- Floor and side walls of the weatherproof box that houses a field robot's battery and electronics.
- Datum: (x sideways, y rearward) from the robot's centre; z from the floor's underside.
- Below: two 40 mm rails at x = ±120 carry the box, on M6 studs at y −410, −250, −125 and 110.
- Inside: a 44 kg battery, 460 × 300 × 235 mm, centred at y −270; M6 studs at (±120, −440) and (±120, −100). An electronics plate, 506 wide; studs at (±120, −64) and (±133, 140).
- Right wall: M4 studs at z 305, y −81, 21, 49 and 111.
- Lid: rests on a gasket at z 366; one M5 screw a side at y −137.5, z 358.
- Two drain valves for 14 mm holes, at (±80, −466).
- Separate end walls close front and rear.
- Room: a mast stands at y 210.
- No leak path through the floor's fixings.
- 100 a year.

A leak would ruin the electronics, so I want few seams and no bolt through the floor. Floor and both walls are one sheet folded into a U. Only the end walls' seams remain to be welded.

The sheet is 2 mm DC01, a soft steel that folds to an inner radius of 2 mm and lets studs be clinched in. The studs are flush, pointing up for the contents and down for the rails, and are coated over. Two millimetres is enough because the rails carry the battery: its studs stand right above them.

The tub is 534 mm wide, which leaves 12 mm on each side of the electronics plate. It runs from y −480 to 205, 5 mm short of the mast. The walls end at z 366 as plain edges for the gasket. Each has one hole for a closed clinch nut, so the lid's screw lets no water in. The two 14 mm drain holes lie close behind the front wall.

The model, in CadQuery:

```python
"""Box tub. x runs to the robot's left; z is counted from the ground, so the floor's underside lies at z = 485."""

import cadquery as cq

EDGE_BREAK = 0.3  # on the cut edges of plates and tubes that are too large to tumble
DECK_Z = 485
RAIL_X = 120
BOX_STUD_YS = (-410, -250, -125, 110)
SHEET_T = 2
BOX_X, BOX_FRONT, BOX_REAR, BOX_TOP = 267, -480, 205, 857
BOX_Y, BOX_L = (BOX_FRONT + BOX_REAR) / 2, BOX_REAR - BOX_FRONT
GASKET_T = 6
GASKET_SQUEEZE = 2
WALL_TOP = BOX_TOP - SHEET_T - GASKET_T + GASKET_SQUEEZE
LID_SCREW_Z = 843
DRAIN = (14, 16, 1.5)
DRAIN_AT = (80, -466)
BATTERY = (460, 300, 235)
BATTERY_Y = -270
STRAP_FOOT = 20
STRAP_YS = tuple(BATTERY_Y + way * (BATTERY[1] / 2 + STRAP_FOOT) for way in (-1, 1))
PANEL_STUDS = ((120, -64), (133, 140))
EAR = 12
UNITS = {"Converter": 90, "Converter fuse": 50}  # length
WALL_UNITS, WALL_STUD = {"Converter": (-30, 790), "Converter fuse": (80, 790)}, (4, 12)  # a second of each, for lift and tool, on the right wall

FLOOR_STUDS = [(s * x, y) for x, y in (*[(RAIL_X, y) for y in STRAP_YS], *PANEL_STUDS) for s in (1, -1)]
BOX_STUDS = [(s * RAIL_X, y) for y in BOX_STUD_YS for s in (1, -1)]
CLINCH_STUD = (6, 16)
CLINCH = {4: (5.4, 7.9), 5: (6.4, 8.7)}  # hole, body
WALL_STUDS = [(y + way * (UNITS[name] + EAR) / 2, z) for name, (y, z) in WALL_UNITS.items() for way in (1, -1)]


def bent_block(half_width, bottom, r):
    """A block as long as the tub, up to the wall tops, with its lower long edges rounded."""
    return (
        cq.Workplane("XY", origin=(0, BOX_Y, bottom))
        .box(2 * half_width, BOX_L, WALL_TOP - bottom, centered=(True, True, False))
        .edges("|Y and <Z")
        .fillet(r)
    )


def box_tub_blank():
    tub = bent_block(BOX_X, DECK_Z, 2 * SHEET_T).cut(bent_block(BOX_X - SHEET_T, DECK_Z + SHEET_T, SHEET_T))
    # the outline, on both faces of the sheet
    return tub.faces("<Y or >Y or >Z").edges("not (|X and >Z)").chamfer(EDGE_BREAK)


floor = cq.Workplane("XY", origin=(0, 0, DECK_Z))
stud_holes = floor.pushPoints(FLOOR_STUDS + BOX_STUDS).circle(CLINCH_STUD[0] / 2).extrude(SHEET_T)
drain_holes = floor.pushPoints([(s * DRAIN_AT[0], DRAIN_AT[1]) for s in (1, -1)]).circle(DRAIN[0] / 2).extrude(SHEET_T)
lid_screw_holes = cq.Workplane("YZ").center(BOX_Y, LID_SCREW_Z).circle(CLINCH[5][0] / 2).extrude(BOX_X, both=True)
wall_stud_holes = (
    cq.Workplane("YZ", origin=(-BOX_X, 0, 0)).pushPoints(WALL_STUDS).circle(WALL_STUD[0] / 2).extrude(SHEET_T)
)

result = box_tub_blank().cut(stud_holes).cut(drain_holes).cut(lid_screw_holes).cut(wall_stud_holes)
```
